- Keeps heat in the side of a small round oven, which runs at 45 °C in a room that may be at 15 °C. The heater has 6 W in all.
- Datum: the oven shell's top rim; angles from the oven leads.
- Shell and heater: 60.6 mm across together. They are exposed for 44 mm below the rim, down to the oven base.
- Casing: 73 mm inside, closed round this part afterwards.
- Leads: the heater's lead patch and two wire pairs climb the shell at 0°, in a strip 10 mm wide.
- Cover screws: at 60, 180 and 300°, 3 mm below the rim. Their heads are 4.2 mm across and stand 1.8 mm proud. A technician must reach them to replace the sensor, with this part left in place.
- No load but its own weight.
- Needed: 4,000 a year.

The oven is round but its insulation needn't be made round. A flat strip of 5 mm foam, cut with a steel-rule die, bends round the shell and is held by tape.

- **Thickness:** 5 mm brings it to 70.6 mm across, which leaves 1.2 mm to the casing, so the halves close without squeezing it. With foam of 0.04 W/mK the loss is about 2π × 0.04 × 0.044 × 30 / ln(35.3 / 30.3) = 2.2 W for a full turn, well inside the heater's 6 W.
- **Height:** 44 mm, all of the exposed shell.
- **Length:** it covers 340°. The 20° left open make a channel over 10 mm wide for the leads, which would otherwise be pressed against the shell.
- **Notches:** three in the upper edge, 12° or about 6 mm wide and 6 mm deep. They clear the screw heads, so the cover comes off without unwrapping the oven.

The model, in CadQuery:

```python
"""Foam wrap. Its notches leave the cover screws free, and the oven leads rise between its ends.

z = 0 is at half its height, so the shell's rim is at z = 22. The gap for the leads faces -x: angles are turned by 180 degrees from the brief's.
"""

import cadquery as cq

BASE_Z = 74
BASE_T = 8
LIP_H = 4
OVEN_D = 60
OVEN_H = 48
COVER_ANGLES = (60, 180, 300)
HEATER_T = 0.3
FOAM_T = 5
WRAP_ANGLE = 340
NOTCH_H = 6
NOTCH_ANGLE = 12
OVEN_Z = BASE_Z + BASE_T
COVER_Z = OVEN_Z + OVEN_H
WRAP_Z = OVEN_Z + LIP_H
WRAP_H = COVER_Z - WRAP_Z
NOTCHES = [a - 180 for a in COVER_ANGLES]


def curved(radius, thickness, height, angle):
    """Sheet laid round a drum, centred on +x and on z = 0."""
    return (
        cq.Workplane("XZ")
        .moveTo(radius + thickness / 2, 0)
        .rect(thickness, height)
        .revolve(angle, (0, 0, 0), (0, 1, 0))
        .rotate((0, 0, 0), (0, 0, 1), -angle / 2)
    )


foam = curved(OVEN_D / 2 + HEATER_T, FOAM_T, WRAP_H, WRAP_ANGLE)
notch = curved(OVEN_D / 2, 2 * FOAM_T, 2 * NOTCH_H, NOTCH_ANGLE).translate((0, 0, WRAP_H / 2))
for a in NOTCHES:
    foam = foam.cut(notch.rotate((0, 0, 0), (0, 0, 1), a))

result = foam
```
